- The foot lever of a hydraulic lift's pump.
- Datum: the crank's axis, 81 mm above the floor.
- Socket: square tube, 19 mm inside, open from 22 to 180 mm out. An M8 bolt crosses it at 155 mm and must hold the bar.
- Swing: 40 degrees. With the lift down it starts 41 degrees above level; with the lift most of the way up it ends 1.4 degrees below.
- Effort: the crank needs 86 N·m at the start of the stroke, from at most 350 N straight down.
- Room: nothing may reach more than 475 mm behind the axis. At the bottom of the swing, leave 80 mm under the tread for toes.
- The tread carries a push-on rubber grip, 98 mm long.
- Someone may stand on it with 600 N.
- Washed daily; 400 a year.

Standing on the pedal decides the steel. The socket takes 18 mm rod with 1 mm of play, so the bar bears on the bolt before it bears on the socket's mouth. The tread is 454 mm out, so 600 N bends the bar at the bolt with 600 x 299 = 179 N·m. The tapped hole leaves the rod 492 mm3 there, which then sees 364 MPa. 304 would yield. I use 420, hardened and tempered at 650 C, which keeps it tough and lets it yield only at some 600 MPa.

That length gives about 320 mm of level distance at the start of the stroke, so 86 N·m needs some 270 N. At the bottom of the swing the grip ends 469 mm behind the axis.

The bar is bent cold from one rod, at 27 mm radius, so there is no weld to crack. A 20 degree kink lifts the tread by 34 mm. Without it the grip would come down to 56 mm off the floor; with it, 90 mm remain. The last 125 mm turn square across and carry the grip. The M8 cross hole is tapped through the bar, and the whole is polished.

CAD program (OpenSCAD, mm):

```openscad
// Pedal bar.

$fn = 96;

PEDAL_BOLT_S = 155;
PEDAL_D = 18;
PEDAL_R = 27;
PEDAL_START = 30;
PEDAL_KINK = 20;
PEDAL_LEGS = [275, 100, 55, 125];

lap = 0.02; // degrees that a bend reaches into the legs beside it

// length that a bend takes from each leg it joins
function setback(angle) = PEDAL_R * tan(angle / 2);

KINK_SETBACK = setback(PEDAL_KINK);
TREAD_SETBACK = setback(90);

// straight bar along +x, children go on from its end
module leg(length) {
    rotate([0, 90, 0])
        cylinder(h = length, d = PEDAL_D);
    translate([length, 0, 0])
        children();
}

// bend from +x towards +y, rolled about x; children go on from its end
module bend(angle, roll = 0) {
    rotate([roll, 0, 0])
        translate([0, PEDAL_R, 0]) {
            rotate(-90 - lap)
                rotate_extrude(angle = angle + 2 * lap)
                    translate([PEDAL_R, 0])
                        circle(d = PEDAL_D);
            rotate(angle)
                translate([0, -PEDAL_R, 0])
                    rotate([-roll, 0, 0])
                        children();
        }
}

module bar() {
    translate([PEDAL_START, 0, 0])
        leg(PEDAL_LEGS[0] - KINK_SETBACK)
        bend(PEDAL_KINK, roll = 90)
        leg(PEDAL_LEGS[1] - 2 * KINK_SETBACK)
        bend(PEDAL_KINK, roll = -90)
        leg(PEDAL_LEGS[2] - KINK_SETBACK - TREAD_SETBACK)
        bend(90)
        leg(PEDAL_LEGS[3] - TREAD_SETBACK);
}

// tapped M8
module bolt_hole() {
    translate([PEDAL_BOLT_S, 0, 0])
        rotate([90, 0, 0])
            cylinder(h = 2 * PEDAL_D, d = 8, center = true);
}

difference() {
    bar();
    bolt_hole();
}
```
